A rear arm holds one motor of a six-rotor drone, and the same part must fit left and right, 6,000 a year. Measured inward from the motor axis, a leg with a 5 mm hexagonal end is screwed underneath at 30 mm (M3), and two M3 screws, 12 mm apart across the arm, clamp the root at 99 mm between flat plates that reach 5 mm outside the screws and at least 12 mm behind them; the motor has M2 screws 12 and 16 mm apart or M3 at 16 and 19 mm, with a 6 mm shaft clip below its base, and a speed controller is tied along the arm. It must be light, stay within 1 mm sideways at the motor, and take 5 N of steady thrust, a 50 N upward knock at the motor and 82.5 N up through the leg without lasting bend, outdoors.

The leg load governs. At the root holes 13 mm of width remains, so 3 mm sheet sees 82.5 × 69 / (13 × 3²/6) = 292 MPa; the knock gives 254 MPa. In 2.5 mm sheet the first figure would be 420 MPa, too near the 500 MPa yield of 7075-T6 once the holes concentrate it.

To save weight I rout two channels 2.2 mm deep underneath, from 11 to 72 mm inward. They remove about 3.7 g and leave the motor's screw seats, the edges and the root at full thickness. The flat strip between them seats the leg.

The root holes are 3.1 mm and an M3 screw's thread measures 2.87 to 2.98 mm outside, so until the screws are tight the arm can turn up to 0.23/12 rad, or 1.9 mm at the motor, 0.9 mm too much. A jig located on the plates, with a pin in the clip hole, must therefore hold the motor end in place while they are tightened. At 1,000 N a screw and a friction of 0.15 on both faces, the clamp then resists 2 × 300 × 6 / 99 = 36 N sideways at the motor. A forked tail runs 12 mm behind the screws and levers between the plates. On the 28 mm pad, cross slots take M2 screws, diagonal slots M3, and a 6.5 mm hole the clip. Four slots along the centre line take ties. Symmetry about that line makes left and right the same.

CAD program (FreeCAD, mm):

```python
"""Rear arm."""

import math

import FreeCAD as App
import Part
from FreeCAD import Vector

ARM_T = 3
SCREW_HOLE = 3.2
reach, tail, screw_pitch = 99, 12, 12
outer_slot, row_start, row_pitch, row_count = 21, 41.5, 18.5, 3
channel_end = 72
PAD_D = 28
ROOT_W, NECK_W, FLARE_R = 19, 21, 150
FORK_D, PRONG_R = 12, 1
ROOT_HOLE = 3.1  # close on the screws, which alone set the arm's angle within 1.1 degrees
ARM_SLOT_L, ARM_SLOT_W, ARM_SLOT_R = 9.8, 4.7, 1.8
LEG_FROM_MOTOR = 30
CLIP_HOLE = 6.5  # clears the clip on the motor's shaft
SMALL_MOTOR_SLOT, SMALL_MOTOR_SPAN = 2.2, 16  # standard 1806 motor base: M2, 12 x 16
LARGE_MOTOR_SPANS = (16, 19)  # standard 2204 motor base: M3, 16 x 19
CHANNEL_DEPTH, CHANNEL_R = 2.2, 1.4
CHANNEL_Y, CHANNEL_W, CHANNEL_TIP_W = 6.2, 5.6, 3  # across the arm
CHANNEL_START, CHANNEL_KNEE = 11, 40  # inward from the motor

ORIGIN, Z = Vector(0, 0, 0), Vector(0, 0, 1)


def rounded(points, radius):
    """Face of a convex polygon with every corner rounded."""
    arcs = []
    for before, corner, after in zip(points[-1:] + points[:-1], points, points[1:] + points[:1]):
        a = (before - corner).normalize()
        b = (after - corner).normalize()
        half = a.getAngle(b) / 2
        setback = radius / math.tan(half)
        middle = corner + (a + b).normalize() * (radius / math.sin(half) - radius)
        arcs.append((corner + a * setback, middle, corner + b * setback))
    edges = []
    for arc, following in zip(arcs, arcs[1:] + arcs[:1]):
        edges.append(Part.Arc(*arc).toShape())
        edges.append(Part.LineSegment(arc[2], following[0]).toShape())
    return Part.Face(Part.Wire(edges))


def slot(span, width):
    """Slot through the arm, along x, with its end centres a span apart."""
    h, r = span / 2, width / 2
    edges = [
        Part.LineSegment(Vector(-h, -r, 0), Vector(h, -r, 0)).toShape(),
        Part.Arc(Vector(h, -r, 0), Vector(h + r, 0, 0), Vector(h, r, 0)).toShape(),
        Part.LineSegment(Vector(h, r, 0), Vector(-h, r, 0)).toShape(),
        Part.Arc(Vector(-h, r, 0), Vector(-h - r, 0, 0), Vector(-h, -r, 0)).toShape(),
    ]
    return Part.Face(Part.Wire(edges)).extrude(Vector(0, 0, ARM_T))


def channels():
    """Parallel as far as the knee, then narrowing toward the root; they end between two slots."""
    stations = [(CHANNEL_START, CHANNEL_W), (CHANNEL_KNEE, CHANNEL_W), (channel_end, CHANNEL_TIP_W)]
    inner, outer = ([Vector(-inward, CHANNEL_Y + way * width / 2, 0) for inward, width in stations] for way in (-1, 1))
    channel = rounded(outer + inner[::-1], CHANNEL_R).extrude(Vector(0, 0, CHANNEL_DEPTH))
    return [channel, channel.mirror(ORIGIN, Vector(0, 1, 0))]


root = -(reach + tail)

# the flare is tangent to the arm's side and to the motor pad
lean = math.atan2((NECK_W - ROOT_W) / 2, -root)
inward_dir = Vector(-math.cos(lean), -math.sin(lean), 0)
outward_dir = Vector(-math.sin(lean), math.cos(lean), 0)
rise = NECK_W / 2 * math.cos(lean) + FLARE_R
centre = outward_dir * rise + inward_dir * math.sqrt((PAD_D / 2 + FLARE_R) ** 2 - rise ** 2)
on_side = centre - outward_dir * FLARE_R
on_pad = centre * (PAD_D / 2 / (PAD_D / 2 + FLARE_R))
flare_mid = centre + (on_side + on_pad - centre * 2).normalize() * FLARE_R

left = [Vector(root, FORK_D / 2, 0), Vector(root, ROOT_W / 2, 0), on_side, flare_mid, on_pad]
right = [Vector(p.x, -p.y, 0) for p in left]
outline = Part.Wire([
    Part.LineSegment(right[0], right[1]).toShape(),
    Part.LineSegment(right[1], right[2]).toShape(),
    Part.Arc(right[2], right[3], right[4]).toShape(),
    Part.Arc(right[4], Vector(PAD_D / 2, 0, 0), left[4]).toShape(),
    Part.Arc(left[4], left[3], left[2]).toShape(),
    Part.LineSegment(left[2], left[1]).toShape(),
    Part.LineSegment(left[1], left[0]).toShape(),
    Part.Arc(left[0], Vector(root + FORK_D / 2, 0, 0), right[0]).toShape(),
])
body = Part.Face(outline).extrude(Vector(0, 0, ARM_T))

prong_edges = [
    e for e in body.Edges
    if abs(e.CenterOfMass.x - root) < 0.01 and abs(e.CenterOfMass.z - ARM_T / 2) < 0.01
]
body = body.makeFillet(PRONG_R, prong_edges)

cuts = [Part.makeCylinder(CLIP_HOLE / 2, ARM_T)]
for angle in (0, 90):
    cuts.append(slot(SMALL_MOTOR_SPAN, SMALL_MOTOR_SLOT).rotated(ORIGIN, Z, angle))
near, far = LARGE_MOTOR_SPANS
for angle in (45, 135, 225, 315):
    motor_slot = slot((far - near) / 2, SCREW_HOLE).translated(Vector((near + far) / 4, 0, 0))
    cuts.append(motor_slot.rotated(ORIGIN, Z, angle))

row = [row_start + k * row_pitch for k in range(row_count)]
l, w = ARM_SLOT_L / 2, ARM_SLOT_W / 2
arm_slot = rounded([Vector(-l, -w, 0), Vector(l, -w, 0), Vector(l, w, 0), Vector(-l, w, 0)], ARM_SLOT_R)
for inward in (outer_slot, *row):
    cuts.append(arm_slot.translated(Vector(-inward, 0, 0)).extrude(Vector(0, 0, ARM_T)))

cuts += channels()
cuts.append(Part.makeCylinder(SCREW_HOLE / 2, ARM_T, Vector(-LEG_FROM_MOTOR, 0, 0)))
for y in (screw_pitch / 2, -screw_pitch / 2):
    cuts.append(Part.makeCylinder(ROOT_HOLE / 2, ARM_T, Vector(-reach, y, 0)))

result = body.cut(cuts).removeSplitter()
Part.show(result)
```
